- Joins the upper sliding ends of a scissor jack's inner links to two guide blocks that run under the lifting beam.
- Measured from the middle plane, both sides alike:
  - links with steel-backed PTFE bushes of 25 mm bore, from 36 to 51 mm; they swing 20 degrees on the shaft;
  - acetal guide blocks with 24 mm bores, from 52 to 69 mm; they must stay fixed on the shaft and keep clear of the links.
- Up to 20 kN on each side, pushed up by the link and down by the block.
- Greased; damp air and salt.
- 1,500 a year.

Link and block push 17 mm apart, so 20 kN bends the shaft with 340 N·m. At 24.95 mm in diameter that is 223 MPa. It is turned from heat-treated 42CrMo4, which leaves a wide margin, and zinc plated against the damp.

The middle part is 104 mm long, reaching 1 mm past each link. Its ends form small shoulders that the blocks are pressed up to, which keeps them off the links. The seats are 24.05 mm in diameter, so the blocks grip with 0.05 mm of interference, and 17 mm long, as long as the blocks are thick. Bending at the shoulder is about 124 MPa. Chamfers of 1 mm start the blocks without shaving the plastic.

The part in CadQuery (millimetres):

```python
"""Upper shaft."""

import cadquery as cq

PLATE_T = 15
INNER_Y = 43.5
PIN_D = 25
PLAY = 0.05
BLOCK_BORE = 24
BLOCK_PRESS = 0.05
UPPER_BLOCK_T = 17
INNER_FACE = INNER_Y + PLATE_T / 2


def shaft(seat, middle, edge=1):
    """A stepped pin, centred on its length, with chamfered ends."""
    seat_d, seat_length = seat
    d, length = middle
    body = cq.Workplane("XY").cylinder(length, d / 2)
    return (
        cq.Workplane("XY")
        .cylinder(length + 2 * seat_length, seat_d / 2)
        .faces("<Z or >Z")
        .edges()
        .chamfer(edge)
        .union(body)
    )


seat = (BLOCK_BORE + BLOCK_PRESS, UPPER_BLOCK_T)

result = shaft(seat, (PIN_D - PLAY, 2 * INNER_FACE + 2))
```
